To keep children from the cell, this toy aircraft's bay needs a cover that opens only with a screwdriver and keeps its screw. Take heights upward from the bay's mouth and lengths from its front edge: its outside is 29.2 mm wide and 48.5 long, with corners of radius 3 in front and 6 behind and walls 0.8 thick, notched 5.4 wide at the rear; a ledge 8 mm wide runs along the front wall to length 2.1, at heights 0 to 0.9. At length 46 on the centre line a boss ends at height 1.3, with an M1.6 insert from 4.8 to 7.8, for a waisted screw 7 mm long with a 3.2 x 1.3 head and a 2.8 mm retaining washer above the cover. The 8.3 g cell's underside lies at height 1.0 on soft foam and must stay put in crashes; we need 100,000 a year.

One screw is enough if the other end hooks in, so the cover slides forward over the ledge and is screwed down behind. It is held at only two places, and ABS is stiffer than PP for a 1 mm plate of this length. It is injection-moulded.

The hook's toe is 5.4 mm wide, laps the ledge by 1 mm and clears it by 0.2 mm in height. A window in the plate below the toe lets mould steel form its underside without a slide. The same steel forms the front face of the hook's stem below the toe, so this face is one with the window's rear wall and leans 0.6° the way that frees the steel; drafted like the stem's other sides, it would make an undercut of 0.02 mm over 2.1 mm.

Two ribs, 1 mm high, run just inside the bay's side walls. They centre the cover and stiffen it along the cell.

At the rear a cup 4.9 mm across rises to meet the boss. It sinks the screw's head flush and leaves 1 mm of plastic under it. The 1.8 mm hole lets the thread through, and the washer on the waist then keeps the screw on the cover. The outer edge has a 0.3 mm chamfer.

CAD program (CadQuery, mm):

```python
"""Battery cover. Its hook slides forward over the bay's ledge; a captive screw holds the other end.

The bay's mouth is at z = 14 and its front edge at y = -20.5; +y points to the rear.
"""

from math import radians, tan
import cadquery as cq

WALL = 0.8
DRAFT = 0.6  # degrees, on ribs, bosses and bores
SLOPE = tan(radians(DRAFT))
BAY_HALF, BAY_FRONT, BAY_CORNER_R = 14.6, -20.5, 3
BAY_REAR, BAY_REAR_R = 28, 6
BELLY_Z = 13
COVER_T = 1
BAY_Z = BELLY_Z + COVER_T
LEDGE_OUT = 1.3
HOOK_W = 6
CELL_Y = 0.8
POCKET_L = 32.8
PLAY = 0.15
HOOK_Y = BAY_FRONT + WALL + LEDGE_OUT + 0.25
SEAT_T = 1
COVER_SCREW = (0, 25.5)
COVER_SCREW_D = 1.6
COVER_HEAD_D = 3.2
COVER_HEAD_H = 1.3
COVER_SEAT_Z = BELLY_Z + COVER_HEAD_H
CUP_D, CUP_TOP = 4.9, COVER_SEAT_Z + SEAT_T


def pin(d, root, tip):
    """A boss or a cored hole along Z, d across at its tip, drafted from its root."""
    return (
        cq.Workplane("XZ")
        .polyline([(0, root), (d / 2 + abs(tip - root) * SLOPE, root), (d / 2, tip), (0, tip)])
        .close()
        .revolve(360, (0, 0), (0, 1))
    )


def rib(x, y, length, width, root, tip):
    """A rib or a cored window along Z, length x width at its tip, drafted from its root."""
    more = abs(tip - root) * SLOPE
    return (
        cq.Workplane("XY", origin=(x, y, root))
        .rect(length + 2 * more, width + 2 * more)
        .workplane(offset=tip - root)
        .rect(length, width)
        .loft(ruled=True)
    )


def cover_sink():
    """The room for the head of the cover's screw."""
    return pin(COVER_HEAD_D + 0.15, BELLY_Z - 0.1, COVER_SEAT_Z)


def hook_window():
    """The opening under the cover's hook, up to the toe; its rear wall is also the front of the hook's stem."""
    return rib(0, HOOK_Y - 0.7, HOOK_W, 1.4, BELLY_Z - 0.1, BAY_Z + 1.1)


toe_z = BAY_Z + 1.1
part = (
    cq.Workplane("XY", origin=(0, BAY_FRONT, BELLY_Z))
    .box(2 * BAY_HALF, BAY_REAR - BAY_FRONT, COVER_T, centered=(True, False, False))
    .edges("|Z and <Y").fillet(BAY_CORNER_R)
    .edges("|Z and >Y").fillet(BAY_REAR_R)
    .faces("<Z").edges().chamfer(0.3)
)

part = part.union(rib(0, HOOK_Y + 0.45, HOOK_W - 0.4, 0.9, BELLY_Z, toe_z + 0.9))
part = part.cut(hook_window())  # after the stem, to draft its front for the steel from below
toe = (
    cq.Workplane("YZ")
    .polyline([
        (HOOK_Y + 0.5, toe_z),
        (HOOK_Y - 0.95, toe_z),
        (HOOK_Y - 1.25, toe_z + 0.3),
        (HOOK_Y - 1.25, toe_z + 0.9),
        (HOOK_Y + 0.5, toe_z + 0.9),
    ])
    .close()
    .extrude(HOOK_W / 2 - 0.3, both=True)
)
part = part.union(toe)

for side in (1, -1):  # guides between the bay's walls, which also stiffen the cover
    part = part.union(
        rib(side * (BAY_HALF - WALL - PLAY - 0.45), CELL_Y, 0.9, POCKET_L - 1, BAY_Z - 0.1, BAY_Z + 1)
    )

part = (
    part.union(pin(CUP_D, BAY_Z - 0.1, CUP_TOP).translate((*COVER_SCREW, 0)))
    .cut(cover_sink().translate((*COVER_SCREW, 0)))
    .copyWorkplane(cq.Workplane("XY", origin=(0, 0, CUP_TOP)))
    .pushPoints([COVER_SCREW])
    .hole(COVER_SCREW_D + 0.2)
)

result = part
```
